- Fixed foot of a swivelling bench vise. It carries the vise and gives its swivel lock something to grip. 3,000 a year.
- Datum: bench surface and swivel axis.
- Bench: four M12 bolts, drilled to suit, all within 200 x 200 mm.
- Vise body: a flat round flange of 67 mm radius turns on the base at 39 mm height.
- Lock ring, inside the base: rim radius 67.6 mm, underside at 11 mm, with a boss of 59.5 mm radius rising to 37 mm. It is pulled up to lock and sinks 3 mm to turn through 360 degrees. Bolt heads hang from it down to 4.6 mm.
- The ring's teeth are 90 degree vees at a pitch of 80 to the circle, between those two radii. Their mid-height plane is at 26.5 mm when locked.
- Loads: up to 19 kN of clamp, and 400 N m about the axis.
- Workshop use, with oil and filings.

The clamp pulls up from inside while the body presses down from above, so the base needs an inward lip between them. I make the lip 10.5 mm thick with a 61 mm inner radius, which clears the boss by 1.5 mm. All 80 teeth stand under it, so the ring finds a step every 4.5 degrees.

The clamp squeezes the lip between ring and flange, which suits grey cast iron. The base is sand cast on its feet, round a core that forms the teeth, so they need no cutting. Underside, room and lip are turned. The room's 68 mm radius centres the ring with 0.4 mm to spare.

Four feet, 22 mm thick, taper outwards and have draft for the mould. Their 13.5 mm holes lie on a 176 mm circle, where a bolt head clears the base's wall. The heads sit on the cast surface, which saves spot facing. Paint keeps off rust.

CAD program (FreeCAD, mm):

```python
"""Base."""

from math import asin, atan2, cos, degrees, hypot, pi, radians, sin, tan

import FreeCAD as App
import Part
from FreeCAD import Vector

AXIS_Z = 94
DRAFT = 1.2
EDGE = 3
STOCK = 2.5  # on cast faces that are machined
FLANGE_Z = -55
BASE_H, BASE_R, BASE_TOP_R = AXIS_Z + FLANGE_Z, 78, 74
FOOT_H, FOOT_TIP, FOOT_TIP_W, FOOT_ROOT, FOOT_ROOT_W, FOOT_CORNER = 22, 101, 30, 64, 70, 8
FOOT_ANGLES, BOLT_R, BOLT_HOLE_D = (41, 129, -129, -41), 88, 13.5  # for M12 bench bolts, with washers and nuts under the bench
LIP_R, ROOM_R, ROOM_H, ROOM_RELIEF = 61, 68, 22, 1  # the turned room centres the inner ring
COGS, COG_Z, COG_H, COG_FLANK, COG_CREST_R = 80, 26.5, 4, 45, 0.4  # they meet halfway between the ring's rim and the lip
COG_SLOPE = degrees(asin(tan(radians(90 / COGS)) / tan(radians(COG_FLANK))))
LIP_Z = COG_Z + COG_H / 2

ORIGIN = Vector(0, 0, 0)
X, Y, Z = Vector(1, 0, 0), Vector(0, 1, 0), Vector(0, 0, 1)


def turned(*corners):
    """A round solid about z from the corners of its half section: (radius, z)."""
    points = [Vector(r, 0, z) for r, z in corners]
    return Part.Face(Part.makePolygon(points + points[:1])).revolve(ORIGIN, Z, 360)


def drafted_foot():
    """A foot along x with drafted sides and conical corners; its root is buried in the round wall."""
    side = atan2((FOOT_ROOT_W - FOOT_TIP_W) / 2, FOOT_TIP - FOOT_ROOT)
    turn = pi / 2 - side
    cx = FOOT_TIP - FOOT_CORNER
    cy = FOOT_TIP_W / 2 - FOOT_CORNER * tan(turn / 2)

    def outline(z):
        r = FOOT_CORNER - (z + STOCK) * tan(radians(2 * DRAFT))
        side_x, side_y = cx + r * sin(side), cy + r * cos(side)
        root_y = side_y + (side_x - FOOT_ROOT) * tan(side)
        mid_x, mid_y = cx + r * cos(turn / 2), cy + r * sin(turn / 2)
        points = [
            Vector(FOOT_ROOT, -root_y, z),
            Vector(side_x, -side_y, z),
            Vector(cx + r, -cy, z),
            Vector(cx + r, cy, z),
            Vector(side_x, side_y, z),
            Vector(FOOT_ROOT, root_y, z),
        ]
        wire = Part.Wire([
            Part.makeLine(points[0], points[1]),
            Part.Arc(points[1], Vector(mid_x, -mid_y, z), points[2]).toShape(),
            Part.makeLine(points[2], points[3]),
            Part.Arc(points[3], Vector(mid_x, mid_y, z), points[4]).toShape(),
            Part.makeLine(points[4], points[5]),
            Part.makeLine(points[5], points[0]),
        ])
        return points, Part.Face(wire)

    low, bottom = outline(-STOCK)
    high, top = outline(FOOT_H)
    faces = [bottom, top]
    for i, j in ((0, 1), (2, 3), (4, 5), (5, 0)):
        faces.append(Part.Face(Part.makePolygon([low[i], low[j], high[j], high[i], low[i]])))
    for i, y in ((1, -cy), (3, cy)):
        faces.append(Part.makeLine(low[i], high[i]).revolve(Vector(cx, y, 0), Z, degrees(turn)))
    return Part.Solid(Part.Shell(faces))


def base_casting():
    """The base's outside, with stock under its feet."""
    foot = drafted_foot()
    foot = foot.makeFillet(
        EDGE - 1,
        [
            e
            for e in foot.Edges
            if e.CenterOfMass.z > FOOT_H - 0.01 and e.CenterOfMass.x > FOOT_ROOT + 1
        ],
    )
    base = Part.makeCone(BASE_R, BASE_TOP_R, BASE_H + STOCK, Vector(0, 0, -STOCK))
    base = base.makeFillet(EDGE, [e for e in base.Edges if e.CenterOfMass.z > BASE_H - 0.01])
    feet = [foot.rotated(ORIGIN, Z, angle) for angle in FOOT_ANGLES]
    base = base.multiFuse(feet).removeSplitter()

    # the curves where the feet meet the round wall
    curves = [
        e
        for e in base.Edges
        if 0 < e.CenterOfMass.z < FOOT_H + 1
        and hypot(e.CenterOfMass.x, e.CenterOfMass.y) < BASE_R
        and not isinstance(e.Curve, (Part.Line, Part.LineSegment))
    ]
    return base.makeFillet(EDGE - 1, curves)


def cogs(inner, outer, places):
    """Teeth of the swivel lock, pointing up, at places counted from the y axis. They slope to the origin, so that their flanks bear all along."""
    foot = COG_H * tan(radians(COG_FLANK))
    section = Part.makePolygon([
        Vector(-foot, -inner, -COG_H),
        Vector(foot, -inner, -COG_H),
        Vector(0, -inner, 0),
        Vector(-foot, -inner, -COG_H),
    ])
    cog = Part.Face(section).extrude(Vector(0, inner - outer, 0))
    crest = max(cog.Edges, key=lambda e: e.CenterOfMass.z)
    cog = cog.makeFillet(COG_CREST_R, [crest]).rotated(ORIGIN, X, -COG_SLOPE)
    return [cog.rotated(ORIGIN, Z, k * 360 / COGS) for k in places]


def base_room():
    """The base's hollow, with the gaps between its teeth."""
    relief = ROOM_R + ROOM_RELIEF
    room = turned(
        (0, -STOCK),
        (ROOM_R, -STOCK),
        (ROOM_R, ROOM_H - ROOM_RELIEF),
        (relief, ROOM_H),
        (relief, LIP_Z),
        (0, LIP_Z),
    )
    teeth = [
        cog.rotated(ORIGIN, Z, 180 / COGS).rotated(ORIGIN, Y, 180).translated(Vector(0, 0, COG_Z))
        for cog in cogs(LIP_R - 1, relief + 1, range(COGS))
    ]
    lip = Part.makeCylinder(LIP_R, BASE_H + STOCK)
    return room.cut(teeth).fuse(lip)


stock = Part.makeBox(4 * BASE_R, 4 * BASE_R, 2 * STOCK, Vector(-2 * BASE_R, -2 * BASE_R, -2 * STOCK))
bolts = [
    Part.makeCylinder(
        BOLT_HOLE_D / 2,
        BASE_H,
        Vector(BOLT_R * cos(radians(angle)), BOLT_R * sin(radians(angle)), 0),
    )
    for angle in FOOT_ANGLES
]

result = base_casting().cut(stock).cut(base_room()).cut(bolts).removeSplitter()
Part.show(result)
```
